This upper half of a 3D printer's carriage bears a warm 0.5 kg extruder and a belt's pull of up to 44 N. With x along the travel, y across and z up from two 8 mm rods at y=±26, it seats on the lower half at z=1.5, joined by M4 bolts at x=±42, y=−16, 0 and 16, of which the front two stop after 0.5 mm on ledges at z=−13.5 (x=±34 to ±48, y=−21 to −15.6); 13 x 5 bearings with 0.8 washers ride on both rods at x=±32.5, and M4 screws with nuts rise through (±23, −17, −5), leaning 30° towards +y. The extruder's M4 screws stand at (7, ±25) round a 25 mm hot end, the belt's back lies at y=−42.5 with clamp screws at x=−2 and 16, z=−10.3 and 7.7, with room down to z=−18.5, and 50 are needed a year.

Fifty a year won't pay for a mould, so I print it in ABS, which stands the extruder's warmth. It lies on its flat top face, and everything that reaches down towards the belt and ledges grows upward without support.

A 70 x 28 mm window lets the hot end through. The bars beside it are 8.7 mm thick: 5.5 mm for the roller screw to clamp, then a pocket for its nut.

The belt needs a flat seat outside the front rod. A bridge over the rod carries a tower 30 mm wide and 10 mm thick. Locking nuts slide into it from the sides, behind 3 mm of wall.

Two forked posts end at z = −13, half a millimetre above the ledges, so they stop the front bolts. Round pockets clear the slanted screws and nuts.

The extruder's nuts press into tight pockets from below, under 3 mm of roof. Its screws pull them further in, so they can't drop onto the rods.

The part in build123d (millimetres):

```python
"""Upper carriage."""

import math
from build123d import *

ROD_D = 8
ROD_Y = 26
M4_HOLE = 4.4
LEAD_IN = 0.4
POCKET_PLAY = 0.3
NUT_PRESS = 0.15
M4_NUT_AF, M4_NUT_H, LOCK_NUT_H = 7, 3.2, 5  # ISO 4032 and ISO 10511
WASHER_T = 0.8
WIDE_WASHER_T = 1
ROLLER_D, ROLLER_W = 13, 5  # 624 bearing
ROLLER_REACH = (ROD_D + ROLLER_D) / 2  # from a rod's axis to its roller's
ROLLER_SEAT = ROLLER_W / 2 + WASHER_T  # from a roller's middle to the face that it is bolted to
BRACKET_Z = 3
IDLER_Y = 36
BELT_Z = BRACKET_Z - WIDE_WASHER_T - ROLLER_SEAT
BELT_Y = IDLER_Y + ROLLER_D / 2  # the belt's back
CARRIAGE_L = 96
CARRIAGE_TOP = 15.5
CARRIAGE_BOTTOM = -20
SPLIT = 1.5
CARRIAGE_Y = ROD_Y - ROLLER_SEAT
WINDOW_L, WINDOW_Y, ROD_RELIEF = 70, 14, 10.5
JOIN_X, JOIN_PITCH = 42, 16
STRAIGHT_X, STRAIGHT_GRIP = 32.5, 5.5
SLANT = 30
SLANT_INNER_X = 23
SLANT_WASHERS = 5
SLANT_SEAT = ROLLER_W / 2 + SLANT_WASHERS * WASHER_T
POST_GAP = 0.5
POST_Y = (-20, -9.5)
LEDGE_Z = -13.5
TOWER_X, TOWER_W, TOWER_T, TOWER_BOTTOM, BRIDGE_Z, TOWER_NUT_WALL = 7, 30, 10, -16.5, 5, 3
TAB_ROOT, TAB_TIP, TAB_Y = 32, 17, 30.5
EXTRUDER_PITCH = 50  # RepRap extruder mount: two M4 x 16 with washers through a base of 5 to 8, or M4 x 20 through 9 to 12
EXTRUDER_ROOF = 3
BELT_CLAMP_PITCH = 18
BOLT_Z = 9  # paired bolts lie this far above and below what they clamp
X, Y, Z = Vector(1, 0, 0), Vector(0, 1, 0), Vector(0, 0, 1)
SIDES = (-1, 1)
ON_BASE = (Align.CENTER, Align.CENTER, Align.MIN)


def frame(at, way, across=None):
    """A place whose z points along way; a nut's corners point along across."""
    return Plane(at, x_dir=across or (Z if abs(way.X) > 0.1 else X), z_dir=way).location


def block(xs, ys, zs, mode=Mode.ADD):
    with Locations((sum(xs) / 2, sum(ys) / 2, sum(zs) / 2)):
        Box(*(abs(b - a) for a, b in (xs, ys, zs)), mode=mode)


def pocket(at, way, depth, d):
    with Locations(frame(at, way)):
        Cylinder(d / 2, depth, align=ON_BASE, mode=Mode.SUBTRACT)


def lead_in(at, way, d):
    with Locations(frame(at, way)):
        Cone(d / 2 + LEAD_IN, d / 2 - LEAD_IN, 2 * LEAD_IN, align=ON_BASE, mode=Mode.SUBTRACT)


def hole(at, way, depth, d=M4_HOLE):
    """A through hole with a lead-in at both mouths."""
    pocket(at, way, depth, d)
    lead_in(at, way, d)
    lead_in(Vector(at) + way * depth, -way, d)


def nut_pocket(at, way, depth, af=M4_NUT_AF, across=None, slot=0, play=POCKET_PLAY):
    """A hexagonal pocket; with slot it runs out sideways, so that the nut slides in."""
    with BuildSketch(Plane(frame(at, way, across))) as outline:
        RegularPolygon((af + play) / 2, 6, major_radius=False)
        if slot:
            Rectangle(slot, af + play, align=(Align.MIN, Align.CENTER))
    extrude(outline.sketch, depth, dir=way, mode=Mode.SUBTRACT)


def along_rod(y, z, length, x=0, mode=Mode.SUBTRACT, d=ROD_D):
    with Locations((x, y, z)):
        Cylinder(d / 2, length, rotation=(0, 90, 0), mode=mode)


def slant_axle(x, side):
    """Seat and direction of a slanted roller under the front rod; side -1 leans toward the belt."""
    s, c = math.sin(math.radians(SLANT)), math.cos(math.radians(SLANT))
    way = Vector(0, side * s, c)
    return Vector(x, -ROD_Y + side * ROLLER_REACH * c, -ROLLER_REACH * s) - way * SLANT_SEAT, way


tower = (TOWER_X - TOWER_W / 2, TOWER_X + TOWER_W / 2)
with BuildPart() as upper:
    with BuildSketch(Plane.XY.offset(SPLIT)):
        RectangleRounded(CARRIAGE_L, 2 * CARRIAGE_Y, 1.5)
        Rectangle(WINDOW_L, 2 * WINDOW_Y, mode=Mode.SUBTRACT)
    extrude(amount=CARRIAGE_TOP - SPLIT)
    for side in SIDES:
        along_rod(side * ROD_Y, 0, CARRIAGE_L, d=ROD_RELIEF)
    # Extruder tab over the rear rod; bridge and belt tower over the front rod
    with BuildSketch(Plane.XY.offset(BRIDGE_Z)):
        with Locations((TOWER_X, 0)):
            Polygon((-TAB_ROOT / 2, CARRIAGE_Y), (TAB_ROOT / 2, CARRIAGE_Y), (TAB_TIP / 2, TAB_Y), (-TAB_TIP / 2, TAB_Y), align=None)
    extrude(amount=CARRIAGE_TOP - BRIDGE_Z)
    block(tower, (-BELT_Y, -CARRIAGE_Y), (BRIDGE_Z, CARRIAGE_TOP))
    block(tower, (-BELT_Y, TOWER_T - BELT_Y), (TOWER_BOTTOM, BRIDGE_Z))
    chamfer(upper.faces().sort_by(Axis.Y)[0].edges(), 0.8)
    for side in SIDES:
        # A forked post round each front bolt lands on a ledge of the lower half and ends the bolt's travel
        block((side * WINDOW_L / 2, side * CARRIAGE_L / 2), POST_Y, (LEDGE_Z + POST_GAP, SPLIT))
        block((side * JOIN_X - M4_HOLE / 2, side * JOIN_X + M4_HOLE / 2), (POST_Y[0], -JOIN_PITCH), (CARRIAGE_BOTTOM, SPLIT), Mode.SUBTRACT)
        for k in (-1, 0, 1):
            hole((side * JOIN_X, k * JOIN_PITCH, CARRIAGE_BOTTOM), Z, CARRIAGE_TOP - CARRIAGE_BOTTOM)
        for bar in SIDES:
            hole((side * STRAIGHT_X, bar * CARRIAGE_Y, ROLLER_REACH), Y * -bar, STRAIGHT_GRIP)
            nut_pocket((side * STRAIGHT_X, bar * (CARRIAGE_Y - STRAIGHT_GRIP), ROLLER_REACH), Y * -bar, 8)
        # Room for the nut of the inner slanted roller
        pocket(*slant_axle(side * SLANT_INNER_X, 1), 19, 9)
        for level in SIDES:
            at = Vector(TOWER_X + side * BELT_CLAMP_PITCH / 2, -BELT_Y, BELT_Z + level * BOLT_Z)
            pocket(at, Y, TOWER_T + 1, M4_HOLE)
            lead_in(at, Y, M4_HOLE)
            nut_pocket(at + Y * TOWER_NUT_WALL, Y, LOCK_NUT_H + POCKET_PLAY, across=X * side, slot=7)
        # The extruder's plain nuts are drawn up into tight pockets; its screws may reach from 6.2 to 11 below the top
        mount = Vector(TOWER_X, side * EXTRUDER_PITCH / 2, CARRIAGE_TOP)
        hole(mount, -Z, EXTRUDER_ROOF)
        nut_pocket(mount - Z * EXTRUDER_ROOF, -Z, M4_NUT_H, play=-NUT_PRESS)
        nut_pocket(mount - Z * (EXTRUDER_ROOF + M4_NUT_H), -Z, CARRIAGE_TOP - EXTRUDER_ROOF - M4_NUT_H)

result = upper.part
```
